The robot's white ABS deck cover is 3 mm thick and has an opening of 310 x 450 mm, corners R20, over the battery and plugs. Design what closes it. Datum: the opening's centre, at the deck's upper face. Four M3 standoffs reach up to 3 mm below that face, on a pattern of 250 x 300. A foam seal of T section goes round the edge; its 3 mm web sits in the seam and should be squeezed by a third, and its head laps both sides by 5 mm. Drinks get spilt here. The lowest shelf hangs 11 mm above, so nobody can step on it, and it is opened only for service with that shelf out. We build 1,000 robots a year, one hatch each.

Nothing loads this piece; it has to lie level with the deck and keep a constant seam. A flat sheet is enough, and cutting it on a CNC router needs no tool of its own. It mustn't be cut by laser: ABS melts and chars at the edge, and its fumes contain hydrogen cyanide.

I use 3 mm ABS. It rests on the standoffs level with the cover, and because the cover is ABS too, both grow alike with warmth and the seam keeps its width.

The seal's 3 mm web, squeezed by a third, wants a 2 mm gap. That makes the hatch 306 x 446 with R18 corners, so the gap is the same round the bends. Four 4 mm holes give the M3 screws half a millimetre of play each way, to centre the hatch in its opening before they are tightened.

CAD program (CadQuery, mm):

```python
"""Deck hatch."""

import cadquery as cq

COVER_WALL = 3
HATCH, HATCH_R, HATCH_SEAM, COVER_HOLE = (310, 450), 20, 2, 4
HATCH_PILLARS = (250, 300)

result = (
    cq.Workplane("XY")
    .rect(HATCH[0] - 2 * HATCH_SEAM, HATCH[1] - 2 * HATCH_SEAM)
    .extrude(-COVER_WALL)
    .edges("|Z")
    .fillet(HATCH_R - HATCH_SEAM)
    .cut(
        cq.Workplane("XY")
        .rarray(*HATCH_PILLARS, 2, 2)
        .circle(COVER_HOLE / 2)
        .extrude(-COVER_WALL)
    )
)
```
